A robot arm's largest joints need a removable cover over the electronics at their rear, proof against dust and splashes (IP54) and smooth enough not to catch a sleeve; 5,000 are needed a year. Taking the centre of the housing's open rim as datum, the rim is Ø90 and its plane slopes by 12°, highest toward the joint's side port; a foam ring 3.2 mm wide and 3 mm thick lies on it and seals when squeezed to about 2 mm. Three posts with M3 threads stand 37.5 mm from the axis, at 60°, 180° and 300° from the port, with their tops 9.8 mm above the datum, and wires inside rise to 14 mm.

The cover is light, shaped all round and comes off for service, and 5,000 a year pay for a mould, so it is injection moulded in PC-ABS with 2 mm walls and 3° of draft, except at its edge.

The posts, not the foam, must set the height. The cap's three screw seats rest on them, and a rebate above the rim then squeezes the outer 1.5 to 2.5 mm of the foam's width, all the way round, from 3 to 2.1 mm, while the cap's edge stays 0.8 mm clear of the housing. The roof's inside lies 14.5 mm above the datum, over the wires.

Each seat is a notch 6.5 mm wide, open toward the side. An M3 pan head in it ends about 2 mm below the crown, so nothing stands out. A bead 1.2 mm proud runs round the edge and stiffens it where the foam pushes back. The tall side carries a shallow raised pad.

CAD program (CadQuery, mm):

```python
"""Large cap. z is the joint's axis, toward the roof, and the side port points along +x. The centre of the housing's rim, the brief's datum, lies at z = 38.5."""

import math
import cadquery as cq

CLEAR = {2: 2.4, 2.5: 2.9, 3: 3.4, 4: 4.5, 5: 5.5, 6: 6.6}
BUTTON_HEAD = {2.5: (4.7, 1.4, 1.5), 3: (5.7, 1.65, 2)}  # ISO 7380: head, height, key
CAP_WALL, CAP_DRAFT, CAP_GAP, BEAD_PROUD, BEAD_HEIGHT = 2, 3, 0.8, 1.2, 3
CAP_PAD_ANGLE, CAP_PAD_SPAN, CAP_PAD, CAP_FIELD_SPAN, CAP_FIELD = 153, 60, 0.4, 28, 0.75  # the pad on the cap's skirt, and the field on it
GASKET = 2.1
POST_ANGLES = (60, 180, 300)
PLATE, PLATE_PILOT = 3, 1.5  # rear plate
BOARD, BOARD_POST, FLEXURE_POST, FLEXURE = 1.6, 15, 7, 1.21


class Size:
    """One size of joint: its named sizes, and the heights along its axis that follow from them."""

    def __init__(self, d, nose, band, rim_z, slant, top, crown, post_r, post_m, cap_post, flange, gear_length, stack, coil, bearing):
        self.d, self.rim_z, self.slant, self.top, self.crown = d, rim_z, slant, top, crown
        self.post_r, self.post_m = post_r, post_m
        self.r = d / 2
        self.face = -nose - band  # of the output flange
        self.ring_z = self.face + flange
        self.seat = self.ring_z + gear_length
        self.front_bearing_z = self.seat + 2.5
        self.hub_z = self.front_bearing_z + bearing[2]
        self.stack_z = self.hub_z + 1 + coil
        self.deck = self.stack_z + stack + coil + 1 + PLATE_PILOT  # the rear plate's seat
        self.board_z = self.deck + PLATE + BOARD_POST
        self.flexure_z = self.board_z + BOARD + FLEXURE_POST
        self.cap_seat = self.flexure_z + FLEXURE + cap_post


LARGE = Size(d=90, nose=56, band=10, rim_z=38.5, slant=12, top=55, crown=5.5, post_r=37.5, post_m=3, cap_post=12,
             flange=13, gear_length=26.5, stack=13, coil=4.5, bearing=(25, 37, 7))


def tan(degrees):
    return math.tan(math.radians(degrees))


def section(points):
    """A half section of (radius, z) points, revolved about z."""
    return cq.Workplane("XZ").polyline(points).close().revolve(360, (0, 0), (0, 1))


def slant(j, lift=0):
    """The space above the slanted rim."""
    plane = cq.Plane(origin=(0, 0, j.rim_z + lift), xDir=(1, 0, tan(j.slant)), normal=(-tan(j.slant), 0, 1))
    return cq.Workplane(plane).rect(2 * j.d, 2 * j.d).extrude(2 * j.d)


def posts(j, z, r):
    return cq.Workplane("XY", origin=(0, 0, z)).polarArray(r, POST_ANGLES[0], 360, len(POST_ANGLES))


def cap_dome(j, inset):
    low = j.rim_z - j.r * tan(j.slant) - 2
    r = j.r - inset
    dome = section([(0, low), (r + (j.rim_z - low) * tan(CAP_DRAFT), low), (r - (j.top - inset - j.rim_z) * tan(CAP_DRAFT), j.top - inset), (0, j.top - inset)])
    return dome.faces(">Z").edges().fillet(j.crown - inset)


def screw_notch(j, grow):
    """The seat of a cap screw, open toward the rim; grown by the wall, it is the boss under it."""
    width = BUTTON_HEAD[j.post_m][0] + 0.8 + 1.6 * grow
    return posts(j, j.cap_seat + CAP_WALL - grow, j.post_r + 6).slot2D(12 + width, width).extrude(10, taper=-CAP_DRAFT)


def bead_cone(j, r):
    return section([(0, j.rim_z - 20), (r + 20 * tan(1), j.rim_z - 20), (r - 20 * tan(1), j.rim_z + 20), (0, j.rim_z + 20)])


def cap_pad(j, span, proud, top):
    """A raised stretch of the skirt, from the bead up to this height, where it slopes back into the cap."""
    low, lean = j.rim_z - j.r * tan(j.slant) - 1, tan(CAP_DRAFT)
    half, edge = j.r * math.sin(math.radians(span / 2)), j.r + proud - (top - j.rim_z) * lean
    foot = half + (j.top - low) * lean
    stretch = (
        cq.Workplane("YZ")
        .polyline([(-foot, low), (foot, low), (half, j.top), (-half, j.top)])
        .close()
        .extrude(j.d)
        .rotate((0, 0, 0), (0, 0, 1), CAP_PAD_ANGLE)
    )
    return section([(0, low), (edge + (top - low) * lean, low), (edge, top), (edge - 3, top + 2), (0, top + 2)]).intersect(stretch)


def cap_outside(j):
    bead = bead_cone(j, j.r + BEAD_PROUD).cut(slant(j, CAP_GAP + BEAD_HEIGHT))
    return (
        bead.faces(">Z").edges().fillet(0.5)
        .union(cap_dome(j, 0))
        .union(cap_pad(j, CAP_PAD_SPAN, CAP_PAD, j.top - j.crown + 1))
        .union(cap_pad(j, CAP_FIELD_SPAN, CAP_FIELD, j.rim_z + 5))
        .intersect(slant(j, CAP_GAP))
        .cut(screw_notch(j, 0))
        .cut(posts(j, j.cap_seat + CAP_WALL, j.post_r).circle(CLEAR[j.post_m] / 2).extrude(-CAP_WALL))
    )


def cap_room(j):
    return (
        bead_cone(j, j.r + 0.1)
        .cut(slant(j, GASKET))
        .union(cap_dome(j, CAP_WALL))
        .cut(screw_notch(j, CAP_WALL))
    )


def make_cap(j):
    return cap_outside(j).cut(cap_room(j))


result = make_cap(LARGE)
```
